- Keeps spray out of the joint between a car-charging plug and the car's inlet.
- It lies on the floor of the plug's round nose, in a bore 35 mm across.
- Five tubes stand on that floor and taper toward their tips. Diameters at the floor, and places from the axis: two of 10.4 mm, 6.8 up and 7.85 to each side; one of 9.5, 10.6 down; two of 7.1, 5.6 down and 10.65 to each side. The floor's corners, round the tubes and along the bore's wall, are rounded by 0.6 mm.
- The inlet's flat end stops 2.5 mm from the floor when the plug is pushed home, and 3.3 mm when it hangs on its latch. The seal must touch in both positions, and push back so little that the latch still drops.
- Outdoors up to 40 °C, beside contacts that warm up at 48 A.
- Needed: 4,000 a year.

The gap to be sealed varies from 2.5 to 3.3 mm. A solid ring squeezed that far would push hard against the latch, so I use a thin lip that folds.

The lip is 0.6 mm thick and stands 3 mm high on a 1 mm disc, 4 mm in all. It folds by 1.5 mm with the plug pushed home and still by 0.7 on the latch. It is bowed outward by 0.4 mm, so that it always folds the same way.

Its place is narrow. The tubes reach 15.6 mm from the axis and the bore's wall is at 17.5, so the lip stands at a radius of 16.2.

The disc's holes are 9.7, 8.8 and 6.4 mm, about 0.7 smaller than the tubes at the floor. The stretch holds the seal without glue and closes it round each tube.

The disc must lie flat. Square edges would ride up on the floor's rounded corners by up to 0.6 mm, so that the lip would fold by up to 2.1 mm instead of 1.5 and push harder against the latch. So the disc's lower edges, at the rim and at all five holes, have a chamfer of 0.6 mm. Beside the tubes the stretch also moves the rim out by nearly 0.4 mm. The disc is therefore 34 mm across, which leaves it 0.5 to the wall before it is stretched; at 34.8 mm it would have only 0.1.

Moulded silicone stays soft in the cold and beside warm contacts.

The part in build123d (millimetres):

```python
"""Face seal. Lies on the nose's floor, stretched over the tubes; the car's inlet folds its bowed lip. z = 0 is the nose's floor, the lip points to -z, toward the nose's open end, and x is up."""

from build123d import *

NOSE_BORE = 35.2
ROOT_R = 0.6  # the floor's rounded corners, round the tubes and along the bore's wall
CONTACTS = {  # tubes, measured halfway along, and their places (up, across), to SAE J1772
    "power": (10.1, [(6.8, -7.85), (6.8, 7.85)]),
    "earth": (9.2, [(-10.6, 0)]),
    "signal": (6.8, [(-5.6, -10.65), (-5.6, 10.65)]),
}
FACE_SEAL_T, FACE_STRETCH = 1, 0.4
FACE_LIP_R, FACE_LIP_H, FACE_LIP_T, FACE_LIP_BOW = 16.2, 3, 0.6, 0.4  # the inlet folds the lip by 1.5, and by 0.7 with the plug on its hook

tip = FACE_LIP_T / 2 - FACE_SEAL_T - FACE_LIP_H
with BuildPart() as seal:
    with BuildSketch(Plane.XZ):
        Rectangle(NOSE_BORE / 2 - 0.6, FACE_SEAL_T, align=(Align.MIN, Align.MAX))  # beside the tubes the stretch moves the rim out by nearly 0.4
        with BuildLine(mode=Mode.PRIVATE):
            bow = ThreePointArc((FACE_LIP_R, -FACE_SEAL_T), (FACE_LIP_R + FACE_LIP_BOW, (tip - FACE_SEAL_T) / 2), (FACE_LIP_R, tip))
        SlotArc(bow, FACE_LIP_T)
    revolve(axis=Axis.Z)
    for tube, places in CONTACTS.values():
        with Locations(places):
            Hole((tube - FACE_STRETCH) / 2)
    chamfer(seal.edges().group_by(Axis.Z)[-1], ROOT_R)  # rim and holes clear the floor's rounded corners

result = seal.part
```
